A robot carriage on a floor track must cut its own drive shortly before it reaches the end buffers. It carries an inductive switch that looks down; a fixed target on the track has to trip it.

Datum: the point on the top face of a steel cross beam, below the switch's path, where tripping must begin; x toward the track's end.
- The beam's top is flat from x = -60 to +20.
- The switch's face is 18 mm across and passes 124 mm above the beam. It senses steel within 8 mm.
- The carriage can run on 100 mm past the datum, and the switch must stay tripped all that way.
- A cable trough lies 105 mm to one side, the track's side beam 97 mm to the other.
- Weld shop air, dust, and no adjustment in service.
- 100 a year.

The target has to start over the beam but reach well past it, so it is an angle: one leg stands on the beam and the other runs outward under the switch. It is laser-cut from 4 mm S235 and bent once. Mild steel is what the switch senses, and it welds straight to the beam, so no screw can slip out of setting. It can still be bent: the 4 by 40 mm section yields at 25 N m, which is about 200 N on the end of the top leg, less than a boot brings. A leg trodden down may no longer trip the switch, so after any work inside the track its end must be measured: 120 mm above the beam's top.

The upright leg brings the top face to 120 mm. That leaves a 4 mm gap, half of the switch's rated 8 mm. Only 81% of a rated distance is assured, here 6.5 mm, so 2.5 mm is left for errors of height.

The top leg is 130 mm long. At the end of travel the switch's far edge is at 109 mm, so it still lies wholly over steel. The width of 40 mm leaves 11 mm on each side of the switch's face.

CAD program (FreeCAD, mm):

```python
"""Limit flag."""

import math
import FreeCAD as App
import Part
from FreeCAD import Vector

CROSS_TOP = 100
FLAG_T = 4
FLAG_L = 130
FLAG_W = 40
FLAG_TOP = 220

top = FLAG_TOP - CROSS_TOP
y = -FLAG_W / 2

# The bend has an inner radius of one sheet thickness
r_in = FLAG_T
r_out = r_in + FLAG_T
cx, cz = r_out, top - r_out
c45 = math.sqrt(0.5)

p1 = Vector(0, y, 0)
p2 = Vector(0, y, cz)
p3 = Vector(cx, y, top)
p4 = Vector(FLAG_L, y, top)
p5 = Vector(FLAG_L, y, top - FLAG_T)
p6 = Vector(cx, y, top - FLAG_T)
p7 = Vector(FLAG_T, y, cz)
p8 = Vector(FLAG_T, y, 0)
outer_mid = Vector(cx - r_out * c45, y, cz + r_out * c45)
inner_mid = Vector(cx - r_in * c45, y, cz + r_in * c45)

outline = Part.Wire([
    Part.LineSegment(p1, p2).toShape(),
    Part.Arc(p2, outer_mid, p3).toShape(),
    Part.LineSegment(p3, p4).toShape(),
    Part.LineSegment(p4, p5).toShape(),
    Part.LineSegment(p5, p6).toShape(),
    Part.Arc(p6, inner_mid, p7).toShape(),
    Part.LineSegment(p7, p8).toShape(),
    Part.LineSegment(p8, p1).toShape(),
])
flag = Part.Face(outline).extrude(Vector(0, FLAG_W, 0))

result = flag
Part.show(result)
```
